A press plate in a packing table is a C of 3 mm sheet with 6 mm inside bend radii, closed at the back by a flat cover that is welded to the flange edges. Stacks at the plate's free end load it with 502 N up to 94 mm beyond the cylinder's rod, 400,000 times a year, and this moment enters the cover at the end of its lower weld. Design the stiffener that relieves that weld: it stands upright between web and cover, which are 18 mm apart, and on the lower flange. The inside height is 112 mm in one station and 120 mm in the other, and welding is possible only from the free end's side. We need 120 a year, one for each plate.

Up to 502 N × 94 mm = 47 N m has to pass from the C into its cover. Without a stiffener it would pry at the end of one fillet weld. This plate joins web, lower flange and cover at that point and spreads the load over three seams.

It is a flat laser-cut piece of 3 mm S235, as thick as the sheet around it, and 18 mm wide to fill the gap.

One corner is cut off by 7 mm, so the rib clears the 6 mm bend and sits flat on both web and flange. The height of 100 mm gives long upright seams, yet ends below the upper bend in the lower of the two channels, where the flat stops at 106 mm. The same piece therefore fits both stations.

All three seams can be reached from the open side.

CAD program (FreeCAD, mm):

```python
"""Bridge rib. Ties cover (the bridge), lower flange and web together where the free end's load enters the cover. x = 0 lies on the web and y = 0 on the flange."""

import FreeCAD as App
import Part
from FreeCAD import Vector

PLATE_T, PLATE_BEND = 3, 6  # the press plate's sheet and its inside bend radius; the rib is as thick
LIP_W = 21
RIB_W = LIP_W - PLATE_T
RIB_H = 100
RIB_SNIPE = PLATE_BEND + 1

profile = Part.makePolygon([
    Vector(-RIB_W, 0, 0),
    Vector(-RIB_SNIPE, 0, 0),
    Vector(0, RIB_SNIPE, 0),
    Vector(0, RIB_H, 0),
    Vector(-RIB_W, RIB_H, 0),
    Vector(-RIB_W, 0, 0),
])
rib = Part.Face(profile).extrude(Vector(0, 0, PLATE_T))

result = rib
Part.show(result)
```
